We need a support for the first clamp on a robot arm's cable sleeve, where the sleeve leaves the turret. 400 a year.

It fixes to a vertical flat face on the turret casting, which has two M6 threads 30 mm apart on a level line. The flat ends 15 mm above them; over it stands a motor, set back 6 mm from the plane of the face. Take the front thread as datum. The clamp's seat faces forward, square to the casting, 34 mm ahead of the datum. The clamp's centre is 37 mm out from the casting's face and 31 mm above the threads.

The clamp is a plastic block with a foot of 59 x 30 mm, 42 mm high. Two M6 screws, 40 mm apart, hold it and stand 8 mm out of its foot. Their line leans 20° from upright, top away from the casting, so that the sleeve dives under the shoulder. Allow for a pull of 100 N from the sleeve in any direction. Scale and spray reach this spot.

The two seats stand square to each other, so an angle joins them with one bend. I laser it from 4 mm S235, fold it to a 4 mm inside radius and paint it.

One leg lies on the casting with two 6.6 mm holes; its upper 47 mm stand free, 6 mm clear of the motor. The other stands 58 mm out from the casting's face and carries the clamp. Both are 74 mm high, which backs nearly all of the leaning foot; only its corners pass the edge.

The clamp's screws go into M6 threads cut straight through the sheet. Four millimetres give four turns, enough for a plastic clamp, and no nuts have to be held behind the leg. The threads are cut after bending.

A pull of 100 N at the clamp's centre acts up to 40 mm from the bend. On a section of 74 x 4 mm that is 4,000 / 197 = 20 MPa. The leg on the casting bears more, as it is held only low down. The sleeve runs 55 mm ahead of the front thread and 37 mm out, so the pull acts up to 66 mm from it. If only the 27 mm on the flat carry this, less the 6.6 mm hole, that is 6,600 / 54 = 122 MPa, about half of the 235 MPa at which the steel yields. So neither leg needs a rib.

The part in OpenSCAD (millimetres):

```openscad
/* Harness bracket. x points forward, -y out from the casting and z up; the datum, the front thread in the casting's face, lies at (-50, -66, 316). */

$fn = 96;
eps = 0.01;

M6 = 6;
M6_CLEARANCE = 6.6;

PEDESTAL = 132;
HARNESS_BRACKET_X = [-92, -16];
HARNESS_BRACKET_Z = [304, 378];
HARNESS_BRACKET_OUT = -124;
BRACKET_THICK = 4;  // it carries the trunk's first clamp
HARNESS_BRACKET_BOLTS = [[-80, 316], [-50, 316]];  // x, z
TURRET_CLAMP = [HARNESS_BRACKET_X[1], -103, 347];
TURRET_CLAMP_TURN = 20;  // the trunk dives under the shoulder
CLAMP_PITCH = 40;
BEND_R = BRACKET_THICK;  // inside the bend

rear = HARNESS_BRACKET_X[0];
front = HARNESS_BRACKET_X[1];
low = HARNESS_BRACKET_Z[0];
high = HARNESS_BRACKET_Z[1];
face = -PEDESTAL / 2;

function arc(centre, r, from, to, steps = $fn / 4) =
    [for (i = [0:steps])
        let (a = from + (to - from) * i / steps)
        centre + r * [cos(a), sin(a)]];

// The section of the bent sheet.
module sheet_section(thick, radius) {
    outer = radius + thick;
    centre = [front - outer, face - outer];
    polygon(concat(
        [[rear, face]],
        arc(centre, outer, 90, 0),
        [[front, HARNESS_BRACKET_OUT], [front - thick, HARNESS_BRACKET_OUT]],
        arc(centre, radius, 0, 90),
        [[rear, face - thick]]
    ));
}

module through_hole(d) {
    translate([0, 0, -eps])
        cylinder(d = d, h = BRACKET_THICK + 2 * eps);
}

difference() {
    translate([0, 0, low])
        linear_extrude(height = high - low)
            sheet_section(BRACKET_THICK, BEND_R);

    // Clearance holes for the screws into the casting
    for (p = HARNESS_BRACKET_BOLTS)
        translate([p[0], face, p[1]])
            rotate([90, 0, 0])
                through_hole(M6_CLEARANCE);

    // Threads for the clamp's screws
    translate(TURRET_CLAMP - [BRACKET_THICK, 0, 0])
        rotate([0, 90, 0])
            rotate(TURRET_CLAMP_TURN)
                for (x = [-CLAMP_PITCH / 2, CLAMP_PITCH / 2])
                    translate([x, 0, 0])
                        through_hole(M6);
}
```
